This is the first intermediate shaft in the gear train of a robot's main joint, running in oil at up to 880 rpm with reversals.

Take the inner face of the lower bearing as zero. Both bearings are 17 × 40 × 12 mm, and the upper one begins at 78 mm. A driven wheel of module 1.5 with 85 teeth runs at 76.5 mm centre distance. Together with a thin sprung wheel beside it, its teeth lie between 42 and 64 mm. The driving wheel sits on this shaft from 65 to 78 mm; it has a 20 mm bore and a keyway, 2.4 mm deep, for a 6 × 6 × 10 mm key.

The peak torque is 50 N m. Our shop can hob and harden teeth but not grind them. 80 pieces a year.

A centre distance of 76.5 mm at module 1.5 leaves 17 teeth for the pinion. That is too small for a separate gear on a strong shaft, so the teeth are cut into the shaft itself. They run from 41 to 65 mm, 1 mm past the mating teeth at both ends.

The root diameter is 21.75 mm. The shank below is 20.5 mm and the wheel seat above 20.04 mm, so the hob runs out over both without touching them.

The wheel is pressed on with 0.04 mm of interference. That gives some 200 MPa over about 11 mm of length, and at a friction of 0.1 it holds 0.1 × 200 × π × 20² × 11 / 2 = 138,000 N mm, or 138 N m. The key can't stand in for the press fit: its straight flank is 4 mm long and reaches 2.1 mm into the wheel, so 50 N m alone would load it with 5,000 / (4 × 2.1) = 595 MPa and crush it. In the 20 mm seat, 50 N m gives 16 × 50,000 / (π × 20³) = 32 MPa of shear before the key seat's notch. The bearing seats are 17.01 mm.

16MnCr5 gives hard flanks on a tough core. The shaft is turned, its key seat milled, the teeth hobbed, then it is case-hardened and its seats are ground.

The model, in FreeCAD:

```python
"""Fast shaft."""

import math
import FreeCAD as App
import Part
from FreeCAD import Vector


def polar(radius, angle):
    return Vector(radius * math.cos(math.radians(angle)), radius * math.sin(math.radians(angle)), 0)


def press(diameter):
    """The interference of a hub that carries torque on a ground seat: 0.05, and a strain of 0.2% at most."""
    return min(0.002 * diameter, 0.05)


LEAD_IN = 0.5  # chamfer on shaft ends, spigots and seats
TIGHT = 0.01  # a bearing ring on its shaft or in its seat (k5, N7)
STAGES = {"first": (1.25, 18, 81), "second": (1.5, 17, 85), "third": (2.5, 17, 100)}  # module, pinion, wheel
BACKLASH = {1.25: 0.04, 1.5: 0.05, 2.5: 0.08}  # off each tooth, by module. The teeth are hobbed and hardened, not ground
SCISSORS = {"third": (5, 104, 6, -1), "second": (4, 42, 3, 1)}  # thickness; radius and number of the springs; the way they turn it, which leaves the arm's weight to the wide wheels
SECOND_FACE = (46, 64)
FIRST_FACE = (65, 77)
LAY_TOP = 78


def stepped(steps, chamfer=LEAD_IN):
    """Half the section of a round piece from a list [z, diameter, z, diameter, ..., z], with its square outer corners chamfered."""
    levels = steps[::2]
    radii = [0] + [d / 2 for d in steps[1::2]] + [0]
    points = [(0, levels[0])]
    for k in range(1, len(levels)):
        r, low, high = radii[k], levels[k - 1], levels[k]
        points += [(r - chamfer, low), (r, low + chamfer)] if radii[k - 1] < r else [(r, low)]
        points += [(r, high - chamfer), (r - chamfer, high)] if radii[k + 1] < r else [(r, high)]
    points += [(0, levels[-1]), (0, levels[0])]
    # drawn on the -X side, so that the seam falls in a gap between teeth
    return Part.Face(Part.makePolygon([Vector(-r, 0, z) for r, z in points]))


def teeth(module, count):
    """The outline of a 20 degree involute gear, with a tooth on +x; its tips run on past the blank."""
    pitch = module * count / 2
    base, tip, root = pitch * math.cos(math.radians(20)), pitch + 1.15 * module, pitch - 1.25 * module
    involute = lambda r: math.tan(math.acos(min(base / r, 1))) - math.acos(min(base / r, 1))
    half = lambda r: math.degrees((math.pi / 2 * module - BACKLASH[module]) / 2 / pitch + involute(pitch) - involute(r))
    foot, edges = max(base, root), []

    def flank(middle, side):
        return Part.Arc(*[polar(r, middle + side * half(r)) for r in (foot, (foot + tip) / 2, tip)]).toShape()

    def fillet_line(middle, side):
        return Part.makeLine(*[polar(r, middle + side * half(foot)) for r in (root, foot)])

    for k in range(count):
        middle = 360 * k / count
        if root < foot:
            edges.append(fillet_line(middle, -1))
        edges.append(flank(middle, -1))
        edges.append(Part.makeLine(polar(tip, middle - half(tip)), polar(tip, middle + half(tip))))
        edges.append(flank(middle, 1))
        if root < foot:
            edges.append(fillet_line(middle, 1))
        edges.append(Part.makeLine(polar(root, middle + half(foot)), polar(root, middle + 360 / count - half(foot))))
    return Part.Wire(edges)


def tip_d(module, count):
    return module * (count + 2)


def hob(piece, module, count, low, high):
    gear = Part.Face(teeth(module, count))
    gear.translate(Vector(0, 0, low - 1))
    gear = gear.extrude(Vector(0, 0, high - low + 2))
    cutter = Part.makeCylinder(tip_d(module, count) / 2 + 1, high - low, Vector(0, 0, low)).cut(gear)
    return piece.cut(cutter)


FAST_KEY = (6, 6, 10, 10, (FIRST_FACE[0] + LAY_TOP) / 2)
FAST_PINION_LOW = SECOND_FACE[0] - SCISSORS["second"][0] - 1


def key_seat(piece, width, height, length, radius, z):
    floor, above = radius - height * 0.65, 1
    r, straight = width / 2, (length - width) / 2
    a, b = Vector(floor, -r, z - straight), Vector(floor, r, z - straight)
    c, d = Vector(floor, r, z + straight), Vector(floor, -r, z + straight)
    outline = Part.Wire([
        Part.Arc(a, Vector(floor, 0, z - length / 2), b).toShape(),
        Part.makeLine(b, c),
        Part.Arc(c, Vector(floor, 0, z + length / 2), d).toShape(),
        Part.makeLine(d, a),
    ])
    return piece.cut(Part.Face(outline).extrude(Vector(radius + above - floor, 0, 0)))


def make_fast_shaft():
    module, count, _ = STAGES["second"]
    section = stepped([-12, 17 + TIGHT, 0, 20.5, FAST_PINION_LOW, tip_d(module, count), FIRST_FACE[0], 20 + press(20), LAY_TOP, 17 + TIGHT, LAY_TOP + 12])
    shaft = section.revolve(Vector(0, 0, 0), Vector(0, 0, 1), 360)
    shaft = key_seat(shaft, *FAST_KEY)
    return hob(shaft, module, count, FAST_PINION_LOW - 1, FIRST_FACE[0] + 1)


result = make_fast_shaft()
Part.show(result)
```
